Palm of a robot right hand that wears a glove puppet. Five digits hang on it, each by the horn of its root servo. Two are built a year, for indoor use.

Datum, in mm: x 0 midway between middle and ring finger, y 0 at the finger horns' outer faces (y runs backward), z 0 five above the middle finger's axis.
- Finger axes along y: x -45, -15, 15, 45; z -9, -5, -9, -19.
- Thumb axis: through (-73, -3.5, -78.5), direction (0.48, 0.77, 0.43).
- Horns: arm 7.5 x 3 x 1.2 with a hole 6 from the axis for a 1.2 x 4 tapping screw, hub 5 across; the servo begins 5 behind the horn's outer face, and the printed block that holds it 4.3 behind.
- Wrist: a servo ear 20 wide and 2.5 thick, front at y -1.5, two holes at x -3 and 7, z -99.65; the case begins at z -104.2. A tapped strip 20 x 8 x 3 lies behind the ear.
- Four digits' leads, with 5.5 x 3.2 plugs, pass from back to front.
- All five digits' looms hang in front on 0.8 cords, two tied to the palm at its -x side and three at its +x side.
- Worst load: 15 N along y at z 0.

Five horns and a servo ear must keep their places on one light piece, so I print it whole in PLA. All of it ends on one rear plane and prints lying on that, with the layers running along struts, post and thumb bar.

A 100 x 25 x 4 mm band holds the finger horns and clears the servos by 1 mm, but their blocks by only 0.3 mm: it backs them under a hard push, and can't grow thicker to the rear. Keyhole pockets sink the arms flush, and ribs along their flanks take the torque. The little finger's arm points up, away from the lower edge.

Three windows, two of which pass the leads and the third only cords round its outer strut, leave struts that meet at a 15 x 6 mm post. The weakest section is the band's sheet just above it, 15 x 4 mm: 15 N x 60 mm / 40 mm³ = 22.5 MPa, against about 50 for PLA.

The foot is 14 mm deep, with a rebate for ear and strip that keeps the strip from turning. A 13 mm square bar reaches out to a 4 mm tab set square to the thumb's axis.

The part in build123d (millimetres):

```python
"""Palm frame."""

import math
from typing import NamedTuple
from build123d import *

FIT = 0.2  # play a side in printed pockets
LEAD_IN = 0.4  # chamfer at the mouths of pockets and seats
RIB_BITE = 0.04
PRINT_CORNER = 0.4  # radius of the frame's acute corners
M3_CLEAR = 3.4
MINI_AXIS = 4
MINI_EAR_PITCH = 2
MINI_BOSS_TOP = 7.5
MINI_SPLINE_D = 3
MINI_SPLINE_TOP = 11
HORN_FACE = 12.5
HORN_REACH, HORN_W, HORN_T, HUB_BORE = 7.5, 3, 1.2, 5.1
HORN_RAMP = 0.3  # lead-in of the two ribs that grip a horn's arm
TAB_KEYHOLE = 12  # reach of the horn's pocket in the thumb tab
ARM_SCREW_AT = 6
ARM_PILOT = 0.9
ARM_PILOT_L = 3.4
SERVO_L = 40.4
SERVO_W = 20
SERVO_HOLES = (49.5, 10)
PLATE_W, PLATE_BAND, PLATE_T, PLATE_CORNER = 100, 25, 4, 6
KNUCKLE_PITCH = 30
OUTER_WINDOW = [(22.5, -PLATE_BAND), (36, -PLATE_BAND), (15, -42)]
MIDDLE_WINDOW = [(-9, -PLATE_BAND), (9, -PLATE_BAND), (0, -43.5)]
POST_W, POST_T, POST_TOP = 15, 6, -60
FOOT_MID, FOOT_W, FOOT_FRONT, FOOT_TOP, FOOT_BOTTOM, FOOT_CORNER = 2, 26, -10, -91, -104, 1.5
FOOT_X = FOOT_MID - FOOT_W / 2, FOOT_MID + FOOT_W / 2
EAR_SEAT = -1.5  # the tilt servo's ear lies behind the foot
STRIP_W = 8
BAR_REACH, BAR_FRONT = 60, -9
TAB_AT, TAB_LEAN, TAB_ROLL = (-73, -3.5, -78.5), 42, 40  # the thumb's swing axis
TAB_W, TAB_L, TAB_END = 15, 29, 6
TAB_EDGE = 0.8  # radius of the tab's edges
CHEEK_TAIL = 4


class Mini(NamedTuple):
    """A size of sub-micro servo, with its figures at 5 V."""
    name: str
    length: float
    grams: float
    stall: float  # N m
    amps: float  # at stall
    speed: float  # degrees a second, without load

    @property
    def end(self):
        return MINI_AXIS - self.length

    @property
    def ear_hole(self):
        return self.end - MINI_EAR_PITCH


SHORT = Mini("Finger servo", 16, 2.5, 0.035, 0.25, 600)  # for the lightly loaded outer joints
MEDIUM = Mini("Knuckle servo", 20, 5, 0.15, 0.5, 600)
LONG = Mini("Index servo", 23.5, 8, 0.27, 1, 600)  # for the knuckle that carries the puppet's head


class Digit(NamedTuple):
    name: str
    drop: float  # the spread axis under the plate's top edge
    lengths: tuple  # base, middle, tip
    halves: tuple  # half widths: root, middle joint, tip joint, where the dome begins
    spread: tuple  # range
    pose: tuple
    servos: tuple = (MEDIUM, MEDIUM, MEDIUM, SHORT)  # of the same four joints
    back: float = 0  # how far the base joint bends backward
    side: int = 1  # the horns lie toward +x or -x
    horn_up: bool = False  # the spread horn's arm points up


INDEX = Digit("index", 9, (39, 21, 27), (10, 9.1, 8.5, 7.8), (-30, 20), (-20, 43, 5, 5), (LONG, LONG, MEDIUM, MEDIUM))
MIDDLE = Digit("middle", 5, (47, 21, 31), (10, 9.1, 8.5, 7.9), (-20, 40), (31, 14, 3, 3))
RING = Digit("ring", 9, (46, 21, 29), (10, 9.1, 8.5, 7.9), (-20, 45), (36, 19, 5, 3))
LITTLE = Digit("little", 19, (36, 16, 24), (9.8, 8.8, 8.5, 8.2), (-20, 45), (36, 20, 10, 10), horn_up=True)
THUMB = Digit("thumb", 0, (38, 22, 33), (0, 11.2, 9.3, 8.2), (-25, 45), (-21, -9, 4, 6), (MEDIUM, MEDIUM, SHORT, SHORT), back=15, side=-1)
FINGERS = [INDEX, MIDDLE, RING, LITTLE]
DIGITS = [*FINGERS, THUMB]
DOWN = (Align.CENTER, Align.CENTER, Align.MAX)
CUT = Mode.SUBTRACT


def block(xs, ys, zs, mode=Mode.ADD):
    """A box between two values on each axis."""
    with Locations(tuple(sum(pair) / 2 for pair in (xs, ys, zs))):
        Box(*(abs(pair[1] - pair[0]) for pair in (xs, ys, zs)), mode=mode)


def both(half):
    return -half, half


def spread_plane(way=1):
    """Where a spread servo stands behind the plate, or its horn in it."""
    return Plane((0, HORN_FACE, 0), x_dir=(0, 0, way), z_dir=(0, -1, 0))


def horn_seat(plane, bend=True, reach=HORN_REACH):
    """Keyhole pocket for a small horn, with a pilot for the arm's screw. At a bend it has a groove for the spline to slide in by."""
    hub = HUB_BORE / 2
    with BuildPart(mode=Mode.PRIVATE) as seat:
        with BuildSketch(Plane.XY.offset(HORN_FACE)):
            SlotCenterPoint(((reach - HORN_W / 2) / 2, 0), (0, 0), HORN_W + 2 * FIT)
        extrude(amount=-HORN_T)
        with BuildSketch(Plane.YZ):  # a rib along each flank takes the arm's torque, so that the screw only holds it down
            with Locations((HORN_W / 2, HORN_FACE)):
                Polygon((FIT, 0), (-RIB_BITE, -HORN_RAMP), (-RIB_BITE, -HORN_T), (FIT, -HORN_T), align=None)
            mirror(about=Plane.YZ)
        extrude(amount=ARM_SCREW_AT, dir=(1, 0, 0), mode=CUT)
        with Locations((0, 0, HORN_FACE)):
            Cylinder(hub, HORN_FACE - MINI_BOSS_TOP, align=DOWN)
            Cone(hub, hub + LEAD_IN, LEAD_IN, align=DOWN)
        with Locations((ARM_SCREW_AT, 0, HORN_FACE - HORN_T)):
            Cylinder(ARM_PILOT / 2, ARM_PILOT_L, align=DOWN)
        if bend:
            block((-CHEEK_TAIL - 1, 0), both(MINI_SPLINE_D / 2 + FIT), (MINI_BOSS_TOP, MINI_SPLINE_TOP + FIT))
    add(plane.location * seat.part, mode=CUT)


def knuckle_x(digit):
    return (FINGERS.index(digit) - 1.5) * KNUCKLE_PITCH


def mount(digit):
    """A digit's place on the palm frame."""
    if digit is THUMB:
        return Pos(*TAB_AT) * Rot(0, -TAB_LEAN, 0) * Rot(0, 0, -TAB_ROLL)
    return Pos(knuckle_x(digit), 0, -digit.drop)


def spread_horn(digit):
    return mount(digit) * spread_plane(1 if digit.horn_up else -1).location


EAR_Z = FOOT_BOTTOM - FIT + (SERVO_HOLES[0] - SERVO_L) / 2

with BuildPart() as frame:
    with BuildSketch(Plane.XZ) as plate:
        half = [(POST_W / 2, POST_TOP), (PLATE_W / 2, -PLATE_BAND), (PLATE_W / 2, 0)]
        Polygon(*half, *[(-x, z) for x, z in reversed(half)], align=None)
        fillet(plate.vertices().group_by(Axis.Y)[-1], PLATE_CORNER)
        for window in (MIDDLE_WINDOW, OUTER_WINDOW, [(-x, z) for x, z in OUTER_WINDOW]):
            Polygon(*window, align=None, mode=CUT)
        fillet([corner for opening in plate.face().inner_wires() for corner in opening.vertices()], PRINT_CORNER)
    extrude(amount=PLATE_T, dir=(0, 1, 0))
    block(both(POST_W / 2), (PLATE_T - POST_T, PLATE_T), (FOOT_TOP, POST_TOP))
    block(FOOT_X, (FOOT_FRONT, PLATE_T), (FOOT_BOTTOM, FOOT_TOP))
    fillet(frame.edges().filter_by(Axis.Y).filter_by_position(Axis.Z, FOOT_BOTTOM, FOOT_TOP).group_by(Axis.X)[-1], FOOT_CORNER)
    with BuildSketch(Plane.XZ.offset(-PLATE_T)) as bar:  # thumb bar, mitred square to the tab
        mitre = (FOOT_TOP - FOOT_BOTTOM) / math.tan(math.radians(TAB_LEAN))
        Polygon((-BAR_REACH, FOOT_BOTTOM), (FOOT_X[0], FOOT_BOTTOM), (FOOT_X[0], FOOT_TOP), (mitre - BAR_REACH, FOOT_TOP), align=None)
        fillet(bar.vertices().sort_by(Axis.X)[0], PRINT_CORNER)
    extrude(amount=PLATE_T - BAR_FRONT, dir=(0, -1, 0))
    with BuildPart(mode=Mode.PRIVATE) as tab:
        block(both(TAB_W / 2), (0, PLATE_T), (-TAB_L, TAB_END))
        fillet(tab.edges().filter_by_position(Axis.Z, -TAB_L / 2, TAB_END), TAB_EDGE)
    add(mount(THUMB) * tab.part)
    split(bisect_by=Plane.XZ.offset(-PLATE_T))
    # Rebate and screw holes for the ear of a standard servo and its nut strip
    block([FOOT_MID + x for x in both(SERVO_W / 2 + FIT)], (EAR_SEAT, PLATE_T), (FOOT_BOTTOM, EAR_Z + STRIP_W / 2 + FIT), CUT)
    with BuildSketch(Plane.XZ):
        with Locations(*[(FOOT_MID + x, EAR_Z) for x in both(SERVO_HOLES[1] / 2)]):
            Circle(M3_CLEAR / 2)
    extrude(amount=-FOOT_FRONT, mode=CUT)
    for digit in DIGITS:
        horn_seat(Plane(spread_horn(digit)), bend=False, reach=TAB_KEYHOLE if digit is THUMB else HORN_REACH)

result = frame.part
```
